A hardened steel pinion in a servo turns on a fixed, hardened steel pin and needs a bearing surface between the two.

- Pinion: 6.2 mm long, bore 2.5 mm. The bore cannot be ground after hardening, and a wheel pressed on the pinion closes it by up to 0.008 mm.
- Pin: 1.496 to 1.500 mm across, running right through.
- Load: 104 N across the pin at stall; 850 rpm running free.
- Each 0.01 mm of play on the pin adds about 0.13 degrees to the servo's free play, so play must be as small as safe running allows.
- The bearing surface must run true to the pinion's teeth within 0.005 mm, though the pinion's own bore may not.
- Greased once, -20 to +60 C; 20,000 a year.

Phosphor bronze runs well on hardened steel at this load: 104 N over 1.5 x 6.2 mm is 11 MPa, at under 0.1 m/s. The bush fills the pinion's whole length to keep that pressure down.

An unground bore is no seat for a press fit, and a press would also close the bush's own bore by an unknown amount. So the outside is turned to 2.47 mm and the bush is bonded in after the wheel is on. Even with the pinion closed by 0.008 mm, 0.022 mm is left for glue and for shifting the bush, in a jig, until its bore is true to the teeth.

As nothing squeezes it afterwards, the bore can be reamed to 1.51 mm, which gives a least play of 0.01 mm. All four edges have a 0.1 mm chamfer.

CAD program (FreeCAD, mm):

```python
"""Pinion bush."""

import FreeCAD as App
import Part
from FreeCAD import Vector

BUSH_BORE = 1.51  # reamed H7; the bush goes in after the third wheel is pressed on, so nothing closes it
END_PLAY = 0.1  # here the chamfer on the bush's four edges
THIRD_L = 6.2
BUSH_D = 2.5
BUSH_PLAY = 0.03  # the hardened bore is too small to grind for a press fit: bonded in a jig that centres its bore on the teeth within 0.005

part = Part.makeCylinder((BUSH_D - BUSH_PLAY) / 2, THIRD_L)
part = part.cut(Part.makeCylinder(BUSH_BORE / 2, THIRD_L + 2, Vector(0, 0, -1)))
part = part.makeChamfer(END_PLAY, [e for e in part.Edges if isinstance(e.Curve, Part.Circle)])

result = part
Part.show(result)
```
